Loose sensor leads hang round the upright bar that carries our test arm. Please design a small part for the bar's front face that offers three tie points on the outer side.

The bar is 30 mm wide. Take the M8 tapped hole on its centre line as datum. A 3 mm pin stands 3 mm out of the face, 4 mm outward and 11 mm above that hole, and stops the part from turning. The M8 button-head screw has a 14 mm head.

The tie points must lie clear of the bar's edge so that a 3.6 mm cable tie can pass behind, with about 15 mm between them. Allow a 20 N pull on any one. Stay within 30 mm outward of the datum. Two a year, dry room.

Everything asked for is an outline with holes, so this is a flat plate, laser-cut from 3 mm 6061-T6 and tumbled. At 3 mm thick it ends flush with the pin.

The plate runs from 10 mm inside the screw to 23 mm outside it, 8 mm past the bar's edge. The three 4.5 mm tie holes stand 18 mm out, so their inner edges clear the bar by 0.75 mm. They are 15 mm apart, and 2.75 mm of metal remains outside them.

The screw passes an 8.4 mm hole and the pin a 3.4 mm one. A 20 N pull on the top hole acts at most 24.8 mm from the screw, which gives 0.50 Nm. Even without friction under the screw's head, that is only 42 N on the pin, 11.7 mm from the screw.

The top edge slants up at 34 degrees toward the outer side. All corners are rounded to 4.5 mm, so leads don't chafe on them.

The model, in OpenSCAD:

```openscad
// Hanger plate.

$fn = 96;

PLATE_THICK = 3;
PLATE_X = [-10, 23];
PLATE_FOOT = -24;
PLATE_HEEL = 9;
PLATE_SLANT = 34;
PLATE_CORNER = 4.5;
PLATE_PIN = [4, 11];
PLATE_HOLE = 4.5;
PLATE_HOLES = [for (k = [-1:1]) [18, 2 + 15 * k]];

inner = PLATE_X[0];
outer = PLATE_X[1];

module outline() {
    difference() {
        offset(r = PLATE_CORNER)
            offset(delta = -PLATE_CORNER)
                polygon([
                    [inner, PLATE_FOOT],
                    [outer, PLATE_FOOT],
                    [outer, PLATE_HEEL + (outer - inner) * tan(PLATE_SLANT)],
                    [inner, PLATE_HEEL]
                ]);
        circle(r = 4.2);
        translate(PLATE_PIN)
            circle(r = 1.7);
        for (p = PLATE_HOLES)
            translate(p)
                circle(d = PLATE_HOLE);
    }
}

linear_extrude(height = PLATE_THICK)
    outline();
```
